- Needed: 50,000 a year of the soft grip that lies in the palm when a hand exerciser is squeezed.
- It goes over a moulded bar, 16.5 mm wide, about 20 mm deep and up to 67 mm round, with rounded edges. It is pushed on from one end and must not creep or turn in use.
- The hand is up to 95 mm across and presses with up to 270 N.
- At full squeeze, the edges of a moving finger bar stop 13 mm from the grip's axis. They may touch the grip but must not reach the bar beneath.
- The grip may be up to 40 mm across.
- Sweat and soapy washing; no natural latex. Cost matters more than looks.

A plain tube does all of this, and it can be bought as extruded foam and knife-cut to length, with no mould to pay for. Closed-cell NBR/PVC keeps sweat and wash water out and holds no natural latex.

The bore is 20 mm, which is 63 mm round. Over a bar up to 67 mm round it stretches by about 6%, so it holds by its own grip without glue.

The outside is 32 mm, which leaves a 6 mm wall. The finger bar's edges press in by up to 3 mm at full squeeze, so about 3 mm of foam still covers the bar. Spread over a 95 mm hand, 270 N comes to about 0.09 MPa on the tube's 32 mm width.

At 105 mm long it leaves 5 mm beyond the hand at each end.

The model, in CadQuery:

```python
"""Foam sleeve."""

import cadquery as cq

FOAM_D, FOAM_L = 32, 105
FOAM_R = 0.6  # its ends are knife-cut, not buffed round
FOAM_BORE = 20  # as cut, 63 round; it stretches over a bar that is up to 67 round

result = (
    cq.Workplane("XY")
    .circle(FOAM_D / 2)
    .extrude(FOAM_L / 2, both=True)
    .edges("%CIRCLE")
    .fillet(FOAM_R)
    .faces(">Z")
    .workplane(origin=(0, 0, 0))
    .hole(FOAM_BORE)
)
```
